A diesel tank's level sender needs a seat on the tank's top, a 2.66 mm steel sheet with a 46.4 mm hole. The sender has a 70 mm flange, 3 mm thick, with five M5 x 12 screws on a 54 mm circle; a rubber gasket of the same diameter, squeezed to 1.6 mm, lies beneath it, and its float, 34 mm across, must pass through. No fuel may seep out, even past the screws, when the tank is brim-full and the set shakes; 300 are needed a year.

The sheet is too thin to hold threads or stay flat under a gasket, so the seat is a thick ring welded to it. It is turned from S235 bar, which gives a clean gasket face, then drilled and tapped in a jig.

A 46 mm spigot, as deep as the sheet, centres the ring in its hole while it's welded. The 40 mm bore passes the float with 3 mm all round. The outside is 76 mm, so the 70 mm gasket lies wholly on metal and the weld stays clear of it.

The height comes from the screws. They reach 12 - 3 - 1.6 = 7.4 mm into the ring, so the threads are 9 mm deep. The drill runs on to 11.4 mm, and a 15 mm ring still has 3.6 mm of solid floor. The holes are blind, so fuel has no way up the threads.

The model, in FreeCAD:

```python
"""Sender flange."""

import math
import FreeCAD as App
import Part
from FreeCAD import Vector

PITCH = {3: 0.5, 4: 0.7, 5: 0.8, 6: 1, 8: 1.25, 10: 1.5, 12: 1.75, 14: 2, 16: 2}
TAP_DRILL = {4: 3.3, 5: 4.2, 6: 5, 8: 6.8, 10: 8.5, 12: 10.2}
EDGE = 1  # chamfer of turned pieces
TANK_T = 2.66
SENDER_D = 76
SENDER_FLANGE_T = 15
SENDER_HOLE = 40
SENDER_SPIGOT = 46
SENDER_CIRCLE = 54
SENDER_THREAD_L = 9


def polar(radius, angle):
    return (radius * math.cos(math.radians(angle)), radius * math.sin(math.radians(angle)))


def bolt_circle(diameter, count):
    return [polar(diameter / 2, 360 * k / count) for k in range(count)]


def cylinder(start, end, diameter, spot=(0, 0)):
    return Part.makeCylinder(diameter / 2, end - start, Vector(spot[0], spot[1], start))


def blind_taps(face, end, size, spots):
    """Threads from a face to end; the tap drill runs on for three pitches."""
    tools = []
    for spot in spots:
        tools.append(cylinder(end, face, size, spot))
        tools.append(cylinder(end - 3 * PITCH[size], end, TAP_DRILL[size], spot))
    return tools


flange = cylinder(0, SENDER_FLANGE_T, SENDER_D)
top_edges = [e for e in flange.Edges if abs(e.CenterOfMass.z - SENDER_FLANGE_T) < 0.001]
flange = flange.makeChamfer(EDGE, top_edges)
flange = flange.fuse(cylinder(-TANK_T, 0, SENDER_SPIGOT)).removeSplitter()
flange = flange.cut(cylinder(-TANK_T, SENDER_FLANGE_T, SENDER_HOLE))
for tool in blind_taps(SENDER_FLANGE_T, SENDER_FLANGE_T - SENDER_THREAD_L, 5, bolt_circle(SENDER_CIRCLE, 5)):  # blind, so that no fuel creeps up the screws
    flange = flange.cut(tool)

result = flange.removeSplitter()
Part.show(result)
```
